- Keeps moving cables off metal where they rise through a robot's swivel axis.
- It sits in a fixed steel pipe of 88 mm bore, 100 mm outside and 220 mm long. Datum: the pipe's lower end.
- Below the pipe the cables pass a rough cast hole, 92 mm wide and 16 mm deep.
- Two braided bundles, 33 and 24 mm thick, hang through it and twist half a turn each way. They rub on wall and rims.
- At assembly, the pipe with this part already in it is pushed up through a shaft seal of 100 mm bore.
- Dry inside, some grease possible.
- One in each robot, 400 a year.

Cables that twist all day wear on edges first, so the liner has to cover both rims as well as the bore. I turn it from acetal tube, which is slippery, tough and unharmed by grease.

The body is 88.1 mm outside, a light press in the 88 mm pipe that needs no fastener. The bore is 80 mm. The two bundles side by side take 57 mm, so they can roll past each other.

At the bottom it runs on 16 mm past the pipe and covers the cast hole to its lower edge. At the top an 8 mm collar lies over the pipe's end. The collar is exactly 100 mm across, like the pipe, because anything wider would catch the seal's lip on the way up. By itself, its top edge is too blunt for that lip: the chamfer there stands at 45 degrees and starts at 97 mm across, where a 100 mm seal needs a lead-in of 30 degrees or less from about 94.5 mm, or the lip can fold or tear. The pipe's own end is just as blunt, and with the chamfer under the collar it leaves a notch 3 mm wide and 1.5 mm deep, into which the lip would drop on its way. A taper on the collar would cure only the first edge. So the pipe goes up through the seal under a thin steel fitting sleeve, 100.2 mm inside and 101 mm outside, which covers the collar, the notch and the first 5 mm of pipe. Its smooth nose widens from 94.5 to 101 mm over 6 mm, which is 28 degrees. Once the seal sits on the pipe, the sleeve is lifted off at the top, through the 104 mm hole above the seal, and is kept for the next robot.

Both mouths have 1.5 mm chamfers where the cables bend over them.

The model, in CadQuery:

```python
"""Pipe liner."""

import cadquery as cq

START, SHOULDER, END = -16, 220, 228
OUTSIDE, COLLAR, BORE = 88.1, 100, 80
EDGE = 1.5


def make_pipe_liner():
    # The collar goes up through the shaft seal under a fitting sleeve, 101 outside, which is then lifted off
    collar = (
        cq.Workplane("XY", origin=(0, 0, SHOULDER))
        .circle(COLLAR / 2)
        .extrude(END - SHOULDER)
        .edges("%CIRCLE")
        .chamfer(EDGE)
    )
    return (
        cq.Workplane("XY", origin=(0, 0, START))
        .circle(OUTSIDE / 2)
        .extrude(SHOULDER - START)
        .faces("<Z")
        .edges()
        .chamfer(EDGE)
        .union(collar)
        .faces(">Z")
        .workplane(origin=(0, 0, END))
        .hole(BORE)
        .edges(cq.selectors.RadiusNthSelector(0))
        .chamfer(EDGE)
    )


result = make_pipe_liner()
```
